- Closes the back of a 40 × 28 mm servo body (R2 corners) and lets two cable plugs in.
- Datum: centre of the outer rear face, z pointing into the servo.
- Body: has a recess of 38.6 × 26.6 mm from z 6 to a seating land at z 7.
- Two board sockets with square corners, 3.8 × 12.5 mm, centred at x 9.7 and 15.2; their mouths are at z 0.3. They may sit a few tenths off. Their board, x 1.3 to 18.3 and y ±12.3, begins at z 6.3.
- Motor: 17 mm across at x -9.2, rear end at z 1.5. Its leads loop beside it from z 1.9 up. An insulating film 0.125 mm thick goes behind it.
- Four M2 cap screws at (±17.1, ±11.1) clamp the whole body through this part; their heads are 3.8 mm across and 2 mm high, and must not stand out.
- Dry surroundings, but grease and dust should not pass the seam.
- Quantity: 1,500 a year.

The cover is a shallow tray milled from 6061-T6 and black anodised like a case part. Its lip stands 0.06 mm inside the body's recess and seats on the land at z 7. The outer edges then stay 0.1 mm apart, so the screws pull on the land and not on the visible seam.

Behind the motor the floor is only 1 mm thick, which leaves 0.375 mm between film and motor. Round the sockets it is 2.2 mm, because the bar between the two windows is just 1 mm wide, 0.6 mm at the corner holes, and needs the depth.

Each window has 0.35 mm of play a side. A cutter leaves 1.6 mm corner radii, which the sockets' square corners would hit, so a 1.8 mm hole is drilled into each corner. A chamfer inside leads the sockets in. The screw heads sit in 4.1 mm counterbores, 0.5 mm below the face.

CAD program (build123d, mm):

```python
"""Rear cover. A tray with a locating lip and two socket windows."""

import math
from build123d import *

LENGTH = 40
WIDTH = 28
CORNER = 2
Z_SEAM = 6
EDGE = 0.2
LEAD_IN = 0.3
BOARD_POCKET = (1.4, 24.2)
FLOOR = 1
POCKET_R = 2.5
LIP_HEIGHT = 1
SKIRT = 0.7
COVER_PLAY = 0.06
Z_LAND = Z_SEAM + LIP_HEIGHT  # the rear cover seats here
SEAM_GAP = 0.1
SCREW_PITCH = (34.2, 22.2)
M2_CLEAR = 2.2
M2_HEAD_SEAT = 4.1
Z_SCREW_HEAD = 2.5
Z_SOCKET_FLOOR, X_FLOOR_STEP = 2.2, 6.3  # the rear cover is thicker round its windows
X_SOCKETS = (9.7, 15.2)
SOCKET_SIZE = (3.8, 12.5)
WINDOW_PLAY, WINDOW_R, RELIEF_D, RELIEF_INSET = 0.35, 1.6, 1.8, 0.7  # drilled reliefs clear the sockets' square corners
WINDOW_SIZE = [size + 2 * WINDOW_PLAY for size in SOCKET_SIZE]
UP = (Align.CENTER, Align.CENTER, Align.MIN)
CASE_SCREWS = [(sx * SCREW_PITCH[0] / 2, sy * SCREW_PITCH[1] / 2) for sx, sy in [(1, 1), (-1, 1), (-1, -1), (1, -1)]]
WINDOW_RELIEFS = [(x + sx * (WINDOW_SIZE[0] / 2 - RELIEF_INSET), sy * (WINDOW_SIZE[1] / 2 - RELIEF_INSET))
                  for x in X_SOCKETS for sx in (-1, 1) for sy in (-1, 1)]


def at_z(places, z):
    return [(x, y, z) for x, y in places]


def edges_at(part, z):
    """The edges that lie in the plane at height z."""
    return part.edges().filter_by(lambda e: all(abs((e @ t).Z - z) < 1e-4 for t in (0, 0.5, 1)))


def top_face_at(part, z):
    return part.faces().filter_by(Plane.XY).filter_by(lambda f: abs(f.center().Z - z) < 1e-4).sort_by(SortBy.AREA)[-1]


def body_outline(inset=0, corner=None):
    with BuildSketch() as outline:
        RectangleRounded(LENGTH - 2 * inset, WIDTH - 2 * inset, corner or CORNER - inset)
    return outline.sketch


def pocket_outline(pocket, inset=0):
    """The eight-sided pocket between the four case screws."""
    wall, corner_cut = pocket
    x, y, cut = LENGTH / 2 - wall - inset, WIDTH / 2 - wall - inset, corner_cut - inset * math.sqrt(2)
    half = [(x, cut - x), (cut - y, y), (y - cut, y), (-x, cut - x)]
    with BuildSketch() as outline:
        Polygon(*half, *[(-u, -v) for u, v in half], align=None)
        fillet(outline.vertices(), POCKET_R - inset)
    return outline.sketch


def window_outline():
    with BuildSketch() as outline:
        RectangleRounded(*WINDOW_SIZE, WINDOW_R)
    return outline.sketch


def motor_bay_outline(inset=0):
    """The deeper part of the rear cover, behind the motor."""
    with BuildSketch() as outline:
        add(pocket_outline(BOARD_POCKET, inset))
        with Locations((X_FLOOR_STEP - inset, 0)):
            Rectangle(LENGTH, WIDTH, align=(Align.MIN, Align.CENTER), mode=Mode.SUBTRACT)
        fillet(outline.vertices().group_by(Axis.X)[-1], POCKET_R - inset)
    return outline.sketch


with BuildPart() as cover:
    with BuildSketch():
        add(body_outline())
    extrude(amount=Z_SEAM - SEAM_GAP)
    chamfer(edges_at(cover, 0), EDGE)
    with BuildSketch():
        add(body_outline(SKIRT + COVER_PLAY))
    extrude(amount=Z_LAND)
    chamfer(edges_at(cover, Z_LAND), EDGE)
    with BuildSketch(Plane.XY.offset(Z_SOCKET_FLOOR)):
        add(pocket_outline(BOARD_POCKET))
    extrude(amount=Z_LAND - Z_SOCKET_FLOOR, mode=Mode.SUBTRACT)
    with BuildSketch(Plane.XY.offset(FLOOR)):
        add(motor_bay_outline())
    extrude(amount=Z_SOCKET_FLOOR - FLOOR, mode=Mode.SUBTRACT)
    with BuildSketch():
        with Locations(*[(x, 0) for x in X_SOCKETS]):
            add(window_outline())
    extrude(amount=Z_SOCKET_FLOOR, mode=Mode.SUBTRACT)
    chamfer([edge for window in top_face_at(cover, Z_SOCKET_FLOOR).inner_wires() for edge in window.edges()], LEAD_IN)
    with Locations(*at_z(WINDOW_RELIEFS, 0)):
        Cylinder(RELIEF_D / 2, Z_SOCKET_FLOOR, align=UP, mode=Mode.SUBTRACT)
    with Locations(*at_z(CASE_SCREWS, 0)):
        Cylinder(M2_HEAD_SEAT / 2, Z_SCREW_HEAD, align=UP, mode=Mode.SUBTRACT)
        Cylinder(M2_CLEAR / 2, Z_LAND, align=UP, mode=Mode.SUBTRACT)

result = cover.part
```
